- A satellite damps its swing with soft magnetic rods, 4 mm across and 150 long, of 16 g each. One lies on the lid of each of eight electronics boxes. This part holds the rod, at two places 50 either side of its middle.
- Datum: the lid's outer face, under the rod's axis.
- The lid is 3 mm aluminium, with one M3 thread for each holder, 12 to the side of the rod.
- Room above the lid: 17 mm.
- The rod must not be squeezed or bent, which would spoil its magnetic softness. Nothing magnetic may touch it.
- Shaking at launch: 15 g.
- Sixteen a year.

A clamp would squeeze the rod, so I let it lie in a plain hole and bond it. The hole is 4.3 across, so the glue fills 0.15 all round and the rod is under no strain. The force is only 0.016 × 147 = 2.4 N, shared by two holders.

Phenolic laminate is neither magnetic nor conducting, glues well, and mills from a small block in two set-ups. The block is 24 × 10 × 10. The rod's axis lies 5 above the lid, with 2.8 mm of laminate over and under it. The block reaches 6 past the rod on one side and 18 on the other, where a 3.4 hole takes the M3 screw 12 away from the rod. That leaves 8 mm between the two holes, and a screwdriver clears the rod.

The part in build123d (millimetres):

```python
"""Rod block."""

from build123d import *

CLEAR = {2: 2.4, 2.5: 2.9, 3: 3.4, 4: 4.5, 5: 5.5, 6: 6.6}
BOND = 0.3
ROD_D = 4
ROD_BLOCK = (24, 10, 10)
ROD_UP = 5
UP, DOWN = (Align.CENTER, Align.CENTER, Align.MIN), (Align.CENTER, Align.CENTER, Align.MAX)


def spot(x, y, z, out=(0, 0, 1)):
    """A place on a face, with z pointing out of it."""
    return Plane((x, y, z), z_dir=out).location


def raised(places, by):
    return [p * Pos(0, 0, by) for p in places]


def drill(places, d, depth):
    with Locations(*places):
        Cylinder(d / 2, depth, align=DOWN, mode=Mode.SUBTRACT)


ROD_BLOCK_SCREW = Pos(-ROD_BLOCK[0] / 2, 0, 0)


def on_axis(y, x=0, z=0, side=1):
    return spot(x, y, z, (0, side, 0))


with BuildPart() as block:
    with Locations((-ROD_BLOCK[0] / 4, 0, 0)):
        Box(*ROD_BLOCK, align=UP)
    drill([on_axis(ROD_BLOCK[1] / 2, 0, ROD_UP)], ROD_D + BOND, ROD_BLOCK[1])
    drill(raised([ROD_BLOCK_SCREW], ROD_BLOCK[2]), CLEAR[3], ROD_BLOCK[2])

result = block.part
```
